Front door for a drone's battery box, 100 a year. It keeps rain off; the packs have their own latches.

Datum: the box's centreline, at the underside of its floor. The shut door lies against the corner posts.
- Two hinges take M3 screws at ±57.5 and ±74.5 mm across, height 10. Their axis is 3 mm below the floor and 5 mm ahead of the posts. The door drops 90 degrees.
- Two turning latches pivot on the posts at ±129, height 134, their backs 2.3 mm off the posts. Each is 14 mm wide, with a tail 7 mm beyond its pivot that points inward when open. A sprung 3 mm ball, 20 mm from the pivot, must click into the door when shut.
- The side walls' outer faces are at ±137. A shell passes overhead at 165. Two of its screw heads, at ±50 across and 7 mm ahead of the posts, hang down to 163.35.
- Pack handles end 1 mm behind the door.

Little load reaches this door, but the latches fix its thickness: their backs are 2.3 mm off the posts. A 2 mm phenolic laminate sheet leaves 0.3 mm for them to turn freely, stays flat and is light.

It is 274 mm wide, to cover the side walls' ends, and runs from 0.5 to 162 mm high. As it swings, its top inner corner rises by only 0.1 mm, so nearly 3 mm remain below the shell and 1.3 mm below its screw heads.

The latch pivots stand where the door would be. A notch in each side edge, 17 mm deep and 18 mm high, goes round them and leaves 2 mm about the latch's tail when it is turned open. The door can then drop past.

At ±109 mm a 2.3 mm hole catches each latch's 3 mm ball: small enough to seat it, too small to let it through. Four 3.4 mm holes take the hinge screws. All of it is routed and drilled in one clamping; a laser would char the phenolic resin and give off poisonous fumes.

CAD program (build123d, mm):

```python
"""Box door, drawn flat: X runs across from the box's centreline, Y up from the underside of its floor, Z outward from the posts."""

from build123d import *

BOTH = (1, -1)
CUT = Mode.SUBTRACT
CLEAR = {3: 3.4, 4: 4.5, 5: 5.5, 6: 6.6}
ARM_Z = 1015
ROOT_H = 46
PLATE_T = 3
DECK = ROOT_H / 2 + PLATE_T
SHELL_T = 2
CROSS_Z = 812
CROSS_D = 20
BOX_W = 274
PANEL_T = 2
BAR = 12
BOX_Z, BOX_TOP = CROSS_Z + CROSS_D / 2, ARM_Z - DECK - SHELL_T - 0.5
BOX_H = BOX_TOP - BOX_Z
BAR_X = BOX_W / 2 - PANEL_T - BAR / 2
POST_FACE_SCREWS = (50, 134)
HINGE_X = 66
HINGE_SCREW = 8.5
HINGE_OFF = 3
HINGE_REACH = 13
LATCH_TAIL = 7
LATCH_W = 14
LATCH_ROOM = 2
DETENT_R = 20
DETENT_HOLE = 2.3
HINGE_SCREWS = [s * HINGE_X + t * HINGE_SCREW for s in BOTH for t in BOTH]


def circles(spots, d, mode=CUT):
    with Locations(*spots):
        Circle(d / 2, mode=mode)


with BuildPart() as part:
    with BuildSketch():
        with Locations((0, BOX_H / 2 - 1)):
            RectangleRounded(BOX_W, BOX_H - 3, 2)
        with Locations(*[(s * BOX_W / 2, POST_FACE_SCREWS[1]) for s in BOTH]):
            RectangleRounded(BOX_W - 2 * (BAR_X - LATCH_TAIL - LATCH_ROOM), LATCH_W + 2 * LATCH_ROOM, 3, mode=CUT)
        circles([(s * (BAR_X - DETENT_R), POST_FACE_SCREWS[1]) for s in BOTH], DETENT_HOLE)
        circles([(x, HINGE_REACH - HINGE_OFF) for x in HINGE_SCREWS], CLEAR[3])
    extrude(amount=PANEL_T)

result = part.part
```
